The sloping front panel of a carrier's hull needs something firm behind its top edge. Your piece spans the hull between two side sheets whose inner faces are 883.2 mm apart, and it lies parallel to the panel.

Measured up the panel from its fold, the panel's screws sit at 442 mm, at the middle and 410 mm to each side. They are M6 x 12. The panel is 1.9 mm thick, and a foam gasket squeezed to 2.8 mm lies between it and your piece. The gasket's top band runs from 428 to 458 mm and has to be backed over its full width. There is no access from behind once the hull is closed. Loads are gasket pressure and the odd knock, outdoors. Quantity: 120 a year.

A plain flat bar does everything asked here. Its width follows the gasket band, 458 - 428 = 30 mm, so the foam is backed from edge to edge.

Thickness comes from the screws. Of their 12 mm, panel and gasket use 4.7, which leaves 7.3 mm. A bar 8 mm thick takes all of that in thread without the screw coming out behind, and it needs no nuts where nobody can reach.

S235 flat bar is a stock section, so the piece is sawn to 883.2 mm, drilled and tapped M6 in three places. The holes lie 1 mm below the bar's centreline, since the screws sit at 442 and the bar's middle at 443. The ends are square, to be welded to the side sheets.

CAD program (FreeCAD, mm):

```python
"""Nose rail, about its own middle, which lies 443 up the panel from the fold: x runs across the hull, y up the panel, z out toward it."""

import FreeCAD as App
import Part
from FreeCAD import Vector

WALL_T = 3.42
HULL_Y = 445
WALL_IN = HULL_Y - WALL_T
NOSE_SCREW_Y = (-410, 0, 410)
NOSE_HIGH = 442
RAIL_W, RAIL_T, RAKE_SPAN = 30, 8, (12, 428)  # the bar's section; where the gasket's side bands begin and end, up the panel from its fold
NOSE_RAIL_AT = RAKE_SPAN[1] + RAIL_W / 2
length = 2 * WALL_IN
screws = NOSE_SCREW_Y
off = NOSE_HIGH - NOSE_RAIL_AT

part = Part.makeBox(length, RAIL_W, RAIL_T, Vector(-length / 2, -RAIL_W / 2, -RAIL_T / 2))
for y in screws:
    part = part.cut(Part.makeCylinder(6 / 2, RAIL_T + 2, Vector(y, off, -RAIL_T / 2 - 1)))

result = part
Part.show(result)
```
